Beside the driven wheel of a field cart, this housing protects a battery (220 x 200 x 90 mm, 4.4 kg), a fuse holder and a motor controller (194 x 96 x 46 mm), and also ties the corner post to an inner post. The posts are 40 mm square, with 360 mm between their facing sides and M5 slots 20 mm apart in them. A driving force of 405 N at the ground, 438 mm below the corner post's foot, bends that post. Measured from the corner post's facing side, a cable bundle enters from above at 71 mm, 45 mm outboard of the posts' centreline, through an M25 gland. The motor's M20 socket at 121 mm and an M20 gland at 231 mm are underneath, both 33 mm inboard. It must open toward the crop, stay above the post's foot and keep out mud and rain. Ten a year.

A housing that also braces the frame wants an unbroken outer wall, so I fold one tray from 1.5 mm stainless 304 and weld its corners. Laser and press brake need no tooling for ten a year, and 304 stands mud without paint.

It is 322 mm long, 520 mm high and 148.5 mm deep. The battery stands at the bottom with the fuse and controller above it, and about 100 mm remains at the top for cables. M5 studs welded to the inside of the outer wall hold the battery's strap, the fuse holder and the controller. A 3 mm rim welded into the mouth takes the screws of a lid on a foam gasket, which keeps out mud and rain.

Four screw holes in each end wall sit in pairs 492 mm apart in height, at the slots' 20 mm spacing. With the lower pair 483 mm above the ground, the 405 N becomes about 800 N there and 400 N at the upper pair. The bare end wall would yield under that: 800 N at 12.5 mm from the floor, on about 50 mm of 1.5 mm sheet, makes some 530 MPa, against a yield of about 210 MPa. So a 5 mm stainless block, 100 x 25 mm, is welded all round into each corner behind the holes, against the end wall and the floor or top. Floor, top and outer wall pass the load on to the inner post, each in its own plane, where sheet is stiffest. The gap left toward the inner post takes spacers. After welding the box is passivated.

CAD program (CadQuery, mm):

```python
"""Rear left box, lying on its outer wall.

The origin is the middle of that wall's outside; x runs toward the corner post, y up, z toward the crop.
The corner post's facing side is at x = 161, the posts' centreline at z = 75.
The blocks, rim and studs that are welded in are separate parts and aren't drawn here.
"""

import cadquery as cq

SLOT = 10                          # the two slots in a post's face, from its middle
CLEAR = {3: 3.4, 4: 4.5, 5: 5.5, 6: 6.6, 8: 8.4, 10: 11, 12: 12.5}
GLAND_HOLE = 20.5
WIDE_GLAND_HOLE = 25.5
BOX_T = 1.5
BOX_L = 322
BOX_W = 150
BOX_DEPTH = BOX_W - BOX_T
REAR_BOX_Z = (469, 989)
TIE_BLOCK = (100, 25, 5)           # welded all round into each corner: the boxes tie the corner posts to the inner ones


def bent_sheet(plane, across, along, depth, t):
    """A floor with a wall bent up at both ends; the inside radius is t."""
    side = across / 2
    return (
        cq.Workplane(plane)
        .moveTo(-side, depth)
        .lineTo(-side, 2 * t)
        .tangentArcPoint((-side + 2 * t, 0), relative=False)
        .lineTo(side - 2 * t, 0)
        .tangentArcPoint((side, 2 * t), relative=False)
        .lineTo(side, depth)
        .lineTo(side - t, depth)
        .lineTo(side - t, 2 * t)
        .tangentArcPoint((side - 2 * t, t), relative=False)
        .lineTo(-side + 2 * t, t)
        .tangentArcPoint((-side + t, 2 * t), relative=False)
        .lineTo(-side + t, depth)
        .close()
        .extrude(along / 2 - 2 * t, both=True)
    )


def tray(width, height, depth, t):
    """A folded box, open toward +z; its corner seams are welded and polished, but drawn 0.2 open"""
    body = bent_sheet("XZ", width, height, depth, t).union(bent_sheet("YZ", height, width, depth, t))
    for side in (-1, 1):
        end_wall = (
            cq.Workplane("XY", origin=(side * (width - t) / 2, 0, 2 * t))
            .box(t, height - 2 * t - 0.4, depth - 2 * t, centered=(True, True, False))
        )
        long_wall = (
            cq.Workplane("XY", origin=(0, side * (height - t) / 2, 2 * t))
            .box(width - 2 * t - 0.4, t, depth - 2 * t, centered=(True, True, False))
        )
        body = body.union(end_wall).union(long_wall)
    return body


REAR_BOX_H = REAR_BOX_Z[1] - REAR_BOX_Z[0]
REAR_GLANDS = ((90, 1, 30), (-70, -1, 108), (40, -1, 108))      # along the box toward the post, top or bottom, depth


def tie_levels(height):
    return [side * (height - 2 * BOX_T - TIE_BLOCK[1]) / 2 for side in (-1, 1)]


def box_ties(height):
    return [(y, BOX_W / 2 + z) for y in tie_levels(height) for z in (-SLOT, SLOT)]


height = REAR_BOX_H

box = tray(BOX_L, height, BOX_DEPTH, BOX_T)
for end in (-1, 1):
    box = box.cut(
        cq.Workplane("YZ", origin=(end * BOX_L / 2, 0, 0))
        .pushPoints(box_ties(height))
        .circle(CLEAR[5] / 2)
        .extrude(-end * BOX_T)
    )
for x, end, z in REAR_GLANDS:
    d = WIDE_GLAND_HOLE if (x, end, z) == REAR_GLANDS[0] else GLAND_HOLE
    box = box.cut(
        cq.Workplane("XZ", origin=(0, end * height / 2, 0))
        .center(x, z)
        .circle(d / 2)
        .extrude(end * BOX_T)
    )

result = box
```
